Five joints in a vacuum valve's linkage are to share one pin. The neighbouring parts are annealed 304 stainless.

- Three joints: two 3 mm plates astride a 4 mm link or post, all with 4.00 mm holes.
- One joint: a forked shaft 10 mm across, astride a 4 mm link. It moves inside an 18 mm bore, with the pin set centrally across it. Load 690 N.
- One joint: the pin is fixed in a 3.94 mm hole through 6.3 mm of steel and carries a 4 mm link on its free end. The link's 516 N acts 2.1 mm out from the steel. At the other end of the hole is a recess 7 mm across, with a wall 1.6 mm from its floor. On the link's side a moving plate comes within 6.4 mm of the steel.
- The joints turn through up to 147°, for 50,000 cycles, at 10⁻⁹ mbar and after bakes at 150 °C.
- They are taken apart for service.
- Make 1,500 a year.

The joint with a free end sets the material. There the pin bends under 516 × 2.1 = 1,084 N·mm, which gives 1,084 × 32/(π × 3.96³) = 178 MPa. Annealed 304 yields at about 205 MPa and would also gall against links of the same steel. The pin is therefore turned from 440C stainless and hardened.

One shank of 3.96 mm serves all five places. It turns freely in the 4.00 mm holes and grips by 0.02 mm in the 3.94 mm one.

A head at one end and an E-clip at the other let a pin be drawn without damage. They stand 10.5 mm apart. The plate joints fill 10.0 mm of that, and the fixed joint 10.3 mm. The clip's groove, 3.2 mm across, lies outside the loaded length.

The head is 6 mm across and 1.2 mm thick, so it stays 0.4 mm short of the wall behind the recess. The pin's free end stands 12.2 − 6.3 = 5.9 mm out of the steel, 0.5 mm short of the moving plate. In the forked shaft no corner of the pin lies more than about 7.2 mm from the bore's axis, against 9 mm available.

CAD program (FreeCAD, mm):

```python
"""Link pin."""

import FreeCAD as App
import Part
from FreeCAD import Vector

RUN = 0.04
PIN_D = 4
PIN_HEAD_D, PIN_HEAD_H, PIN_GRIP, PIN_L, CLIP_D, CLIP_W = 6, 1.2, 10.5, 12.2, 3.2, 0.65


def band(inner, outer, start, width):
    """A groove or ring between two diameters."""
    base = Vector(0, 0, start)
    return Part.makeCylinder(outer / 2, width, base).cut(Part.makeCylinder(inner / 2, width, base))


def circles(part, d, *heights):
    """The round edges of that diameter at those heights."""
    return [e for e in part.Edges if isinstance(e.Curve, Part.Circle) and abs(2 * e.Curve.Radius - d) < 1e-4 and any(abs(e.Curve.Center.z - h) < 1e-4 for h in heights)]


head = Part.makeCylinder(PIN_HEAD_D / 2, PIN_HEAD_H, Vector(0, 0, -PIN_HEAD_H))
shank = Part.makeCylinder((PIN_D - RUN) / 2, PIN_L)
pin = head.fuse(shank).removeSplitter()
pin = pin.makeChamfer(0.2, circles(pin, PIN_D - RUN, PIN_L))
pin = pin.cut(band(CLIP_D, PIN_HEAD_D, PIN_GRIP, CLIP_W))  # DIN 6799

result = pin.removeSplitter()
Part.show(result)
```
